The lower front of our control cabinet has two doors; this is the right one, with the locks. Datum: the cabinet's front left corner at the floor; x right, y back, z up.

- Frame opening: z 118 to 865, with the right post at x 640, flush with the front. The post's corners are rounded by 4 mm.
- Left door: ends at x 338.5. Its tongues reach behind this door as far as x 358, from y 20 back.
- Pivots: upright shoulder screws, 8 mm thick, at x 622, y 10, above and below.
- Two cam locks with 19 mm barrels, at x 418, z 170 and 813.
- Earth wire, 6 mm², for an M6 weld stud on the back of this door's face, at x 580, z 200. There is 380 V in the cabinet.

It opens by 124°. Nobody may get in without the key, even with a 250 N pull. The room is dry. Quantity: 20 a year.

The door has to turn beside a post that stands level with its face. I fold it from 1.5 mm steel sheet as a tray, 296.5 x 743 mm, which leaves 2 mm to the frame and 3 mm to the left door.

The bend makes the tight corner work. From the pivot to the post there are 18 mm. A sharp front corner would need √(16² + 10²) = 18.9 mm. The fold's outer radius of 4 mm brings this down to 17.4 mm, so the door clears. At 124° its face passes the post's own rounded corner by 0.9 mm; a square corner would stop it at 122°.

The folds are 20 mm deep, so that they end where the left door's tongues begin. They also stiffen the sheet against a pull.

Two 19.2 mm holes take the locks, near top and bottom, so the door is held at both ends. Pivot holes of 8.3 mm are drilled in line after folding. The earth stud, M6 x 12, is welded on next, since painted pivots are no sure path for a fault current; it is a bought part and isn't in the program. Then the door is powder-coated, with the stud masked.

The part in CadQuery (millimetres):

```python
"""Lock door. The origin is the middle of its face; x points right, y up and z to the front."""

import cadquery as cq

SHEET = 1.5
CORNER_GAP = 0.25
BEND_R = 2.5  # inside radius
CONTROL_WIDTH = 680
CONTROL_DOOR_Z, CONTROL_DOOR_T, CONTROL_PIVOT = (120, 863), 20, (58, 10)
RIGHT_DOOR_X = (341.5, 638)
CONTROL_LOCKS = [(418, 813), (418, 170)]
PIVOT_HOLE = 8.3
LOCK_HOLE = 19.2


def fold(plane, span, run, deep, t=SHEET):
    """Sheet with two opposite edges folded down; its face lies on z = 0."""
    outside, half = BEND_R + t, span / 2
    channel = (
        cq.Workplane(plane)
        .moveTo(-half, -deep)
        .lineTo(-half, -outside)
        .tangentArcPoint((-half + outside, 0), relative=False)
        .lineTo(half - outside, 0)
        .tangentArcPoint((half, -outside), relative=False)
        .lineTo(half, -deep)
        .lineTo(half - t, -deep)
        .lineTo(half - t, -outside)
        .tangentArcPoint((half - outside, -t), relative=False)
        .lineTo(-half + outside, -t)
        .tangentArcPoint((-half + t, -outside), relative=False)
        .lineTo(-half + t, -deep)
        .close()
        .extrude(run / 2 - outside, both=True)
    )
    # they run on past the bend, to meet at the corners
    x, y = (span - t) / 2, -(deep + outside) / 2
    flanges = (
        cq.Workplane(plane)
        .pushPoints([(-x, y), (x, y)])
        .rect(t, deep - outside)
        .extrude(run / 2 - t - CORNER_GAP, both=True)
    )
    return channel.union(flanges)


def pan(width, height, deep):
    """Sheet with four edges folded down; its face lies on z = 0."""
    return fold("XZ", width, height, deep).union(fold("YZ", height, width, deep))


width = RIGHT_DOOR_X[1] - RIGHT_DOOR_X[0]
height = CONTROL_DOOR_Z[1] - CONTROL_DOOR_Z[0]
middle_x, middle_z = sum(RIGHT_DOOR_X) / 2, sum(CONTROL_DOOR_Z) / 2

door = pan(width, height, CONTROL_DOOR_T)

# upright pivot hole through the top and bottom folds
pivot = (
    cq.Workplane("XZ")
    .center(CONTROL_WIDTH - CONTROL_PIVOT[0] - middle_x, -CONTROL_PIVOT[1])
    .circle(PIVOT_HOLE / 2)
    .extrude(height / 2, both=True)
)
locks = (
    cq.Workplane("XY")
    .pushPoints([(x - middle_x, z - middle_z) for x, z in CONTROL_LOCKS])
    .circle(LOCK_HOLE / 2)
    .extrude(-SHEET)
)

result = door.cut(pivot).cut(locks)
```
